- Drives a 102-tooth slewing wheel, one tooth per turn, and locks it at rest.
- Datum: x = 0 on the worm's axis, opposite the wheel's centre, 282.5 mm away; the motor is at +x.
- Wheel: root radius 251.2, tip radius 259.1, normal module 5, pressure angle 14.5°, right-hand helix of 5°, profile shift 0.3.
- Two needle bearings without inner rings, 65 mm bore, at x = ±99 to ±124. They are already in the housing when the worm slides in.
- Two thrust bearings, 40 mm bore, at ±125 to ±147.
- A shaft seal for 35 mm runs at x = 169 to 176.
- Motor shaft: six-tooth 1 inch spline, 25.4 major, 21.6 minor, 6.35 wide. Its tip lies between x = 138 and 154, its flange at 194.
- Loads: 245 N m input; at rest 283 kN thrust either way and 70 kN on one needle bearing.
- Greased; 2,000 a year.

The thrust of 283 kN should be spread over many teeth, so the worm is an hourglass whose groove has the wheel's own tooth shape. About six teeth then share the load along lines.

The waist's crest follows the wheel until it reaches 64 mm. There it stays cylindrical, because the thread must pass the 65 mm needle bearings. The root at the waist is 44.3 mm, the thinnest solid section under the thread. One start gives a lead angle of about 5.4°, low enough to lock at rest on greased steel. Under vibration the load can creep, so the motor needs a brake.

31CrMoV9 is turned, thread milled and broached, then nitrided. That hardens flanks and journals without a quench that would distort the thread. The journals are ground to 64.98 mm as the needles' own track. Shoulders at ±125 press on the thrust washers with about 155 MPa.

The socket has 38 mm of spline, with a 26 mm chip room behind it for the broach. Its 60° mouth leads the shaft in and takes the grinder's centre. A flat far end would leave the grinder without its second centre, so there is a 60° centre hole at x = -146, 8.5 mm wide at its mouth. A 4 mm pilot behind the cone keeps the centre's tip free.

The model, in CadQuery:

```python
"""Worm. The groove is the wheel's own tooth, swung about the wheel's centre by one pitch in each turn: the flanks touch along lines.
The brief's x is z here, with the motor at +z; the wheel's centre lies at x = 282.5."""

import math
import cadquery as cq

EDGE = 1
TEETH, MODULE, PRESSURE, HELIX, SHIFT, BACKLASH = 102, 5, 14.5, 5, 0.3, 0.4
HELIX_COS = math.cos(math.radians(HELIX))
PITCH_R = TEETH * MODULE / 2 / HELIX_COS
ROOT_R = PITCH_R + (SHIFT - 1.25) * MODULE
TIP_R = ROOT_R + math.pi * MODULE / 2  # stub teeth, half a pitch deep, leave the worm a root of 44
THROAT_R, GROOVE_R = ROOT_R + MODULE / 4, TIP_R + MODULE / 4  # the worm's crest and root, from the wheel's centre
WORM_D, WORM_TURNS, THREAD_END, THREAD_ROOT = 64, 7, 46, 2.1  # six teeth in mesh; the thread passes through the needle bearings
NECK_D, NECK_START, NECK_END = 54, 52, 60
JOURNAL_D, JOURNAL_START = 64.98, 90  # g5, the needles' raceway
STUB_D, STUB_END = 39.98, 146  # g6
WORM_NOSE, NOSE_D, NOSE_LEAD = 180, 32, 3
SPLINES, SPLINE_MAJOR, SPLINE_MINOR, SPLINE_W, SPLINE_L = 6, 25.4, 21.6, 6.35, 38  # SAE J499 6B, 1 inch
SPLINE_PLAY, SOCKET_MOUTH = 0.1, 28  # the 60 degree mouth leads the shaft in and takes the grinder's centre
SOCKET_DRILL, SOCKET_DEPTH, CHIP_ROOM_D, CHIP_ROOM_W = 20, 46, 26, 6  # for motor shafts that stand 40 to 56 from their flange
CENTRE_HOLE_MOUTH, CENTRE_HOLE_D, CENTRE_HOLE_DEPTH = 8.5, 4, 7.4  # 60 degrees, for the grinder's centre at the far end
CENTRES = 282.5
TUBE_END = 166
SPIGOT_L = 18
SHIM_T = 1
SHAFT_SEAL_D = 35
THRUST_T = 22
SHIM_X = TUBE_END - SPIGOT_L - SHIM_T
SHOULDER_X = SHIM_X - THRUST_T
WAIST_END = math.sqrt(THROAT_R**2 - (CENTRES - WORM_D / 2) ** 2)
WORM_BODY = [(WORM_D / 2, WAIST_END), (WORM_D / 2, THREAD_END), (NECK_D / 2, NECK_START), (NECK_D / 2, NECK_END)]
WORM_JOURNAL = [(JOURNAL_D / 2, JOURNAL_START), (JOURNAL_D / 2, SHOULDER_X - 2 * EDGE), ((JOURNAL_D - EDGE) / 2, SHOULDER_X)]
WORM_STUB = [(STUB_D / 2, SHOULDER_X), (STUB_D / 2, STUB_END - EDGE), (STUB_D / 2 - EDGE, STUB_END)]
WORM_SEAL_LAND = [(SHAFT_SEAL_D / 2, STUB_END), (SHAFT_SEAL_D / 2, WORM_NOSE - NOSE_LEAD), (NOSE_D / 2, WORM_NOSE)]


def tan(degrees):
    return math.tan(math.radians(degrees))


def polar(r, degrees):
    return (r * math.cos(math.radians(degrees)), r * math.sin(math.radians(degrees)))


def tooth_flank(side, tip=TIP_R, backlash=BACKLASH):
    """Three points of an involute flank, from root to tip."""
    pressure = math.atan(tan(PRESSURE) / HELIX_COS)
    thick = MODULE * (math.pi / 2 + 2 * SHIFT * tan(PRESSURE)) / HELIX_COS - backlash
    points = []
    for r in (ROOT_R, PITCH_R, tip):
        roll = math.acos(PITCH_R * math.cos(pressure) / r)
        half = thick / 2 / PITCH_R + math.tan(pressure) - pressure - math.tan(roll) + roll
        points.append((r, side * math.degrees(half)))
    return points


def spline_socket():
    major_r, side = (SPLINE_MAJOR + SPLINE_PLAY) / 2, (SPLINE_W + SPLINE_PLAY) / 2
    inner, outer = (SPLINE_MINOR - SPLINE_W) / 2, math.sqrt(major_r**2 - side**2)
    base = cq.Workplane("XY", origin=(0, 0, WORM_NOSE - SPLINE_L))
    spline = (
        base.moveTo(inner, -side)
        .lineTo(outer, -side)
        .threePointArc((major_r, 0), (outer, side))
        .lineTo(inner, side)
        .close()
        .extrude(SPLINE_L)
        .edges("|Z").edges(">X")
        .fillet(EDGE / 2)
    )
    socket = cq.Workplane("XY", origin=(0, 0, WORM_NOSE - SPLINE_L)).circle((SPLINE_MINOR + SPLINE_PLAY) / 2).extrude(SPLINE_L)
    for i in range(SPLINES):
        socket = socket.union(spline.rotate((0, 0, 0), (0, 0, 1), i * 360 / SPLINES))
    return socket


half = WORM_BODY + WORM_JOURNAL + WORM_STUB
worm = (
    cq.Workplane("YZ")
    .polyline([*half, *WORM_SEAL_LAND, (0, WORM_NOSE), (0, -STUB_END), *[(r, -z) for r, z in reversed(half)]])
    .threePointArc((CENTRES - THROAT_R, 0), half[0])
    .close()
    .revolve(360, (0, 0, 0), (0, 1, 0))
)

left, right = ([polar(-r, a) for r, a in tooth_flank(side, GROOVE_R, backlash=0)] for side in (-1, 1))
tooth = (
    cq.Workplane("XZ")
    .moveTo(*left[0])
    .threePointArc(left[1], left[2])
    .lineTo(*right[2])
    .threePointArc(right[1], right[0])
    .close()
)
tooth = tooth.val().fillet2D(THREAD_ROOT, tooth.vertices("<X").vals())
for start in range(-180 * WORM_TURNS, 180 * WORM_TURNS, 360):
    sections = [
        tooth.rotate((0, 0, 0), (0, 1, 0), a / TEETH)
        .translate((CENTRES, 0, 0))
        .rotate((0, 0, 0), (0, 0, 1), a + 180)
        for a in range(start, start + 361, 15)
    ]
    worm = worm.cut(cq.Workplane(obj=cq.Solid.makeLoft(sections)))

worm = worm.cut(spline_socket())

# drill with its point, chip room and mouth
drill_r, drill_end, spline_end = SOCKET_DRILL / 2, WORM_NOSE - SOCKET_DEPTH, WORM_NOSE - SPLINE_L
bore = (
    cq.Workplane("YZ")
    .polyline([
        (0, drill_end - drill_r * tan(20)),
        (drill_r, drill_end),
        (drill_r, spline_end - CHIP_ROOM_W),
        (CHIP_ROOM_D / 2, spline_end - CHIP_ROOM_W),
        (CHIP_ROOM_D / 2, spline_end),
        (drill_r, spline_end),
        (drill_r, WORM_NOSE - (SOCKET_MOUTH / 2 - drill_r) / tan(30)),
        (SOCKET_MOUTH / 2, WORM_NOSE),
        (0, WORM_NOSE),
    ])
    .close()
    .revolve(360, (0, 0, 0), (0, 1, 0))
)
worm = worm.cut(bore)

# centre hole in the far end: cone, pilot and drill point
mouth_r, pilot_r = CENTRE_HOLE_MOUTH / 2, CENTRE_HOLE_D / 2
centre_hole = (
    cq.Workplane("YZ")
    .polyline([
        (0, -STUB_END),
        (mouth_r, -STUB_END),
        (pilot_r, -STUB_END + (mouth_r - pilot_r) / tan(30)),
        (pilot_r, -STUB_END + CENTRE_HOLE_DEPTH),
        (0, -STUB_END + CENTRE_HOLE_DEPTH + pilot_r * tan(30)),
    ])
    .close()
    .revolve(360, (0, 0, 0), (0, 1, 0))
)
worm = worm.cut(centre_hole)

result = worm
```
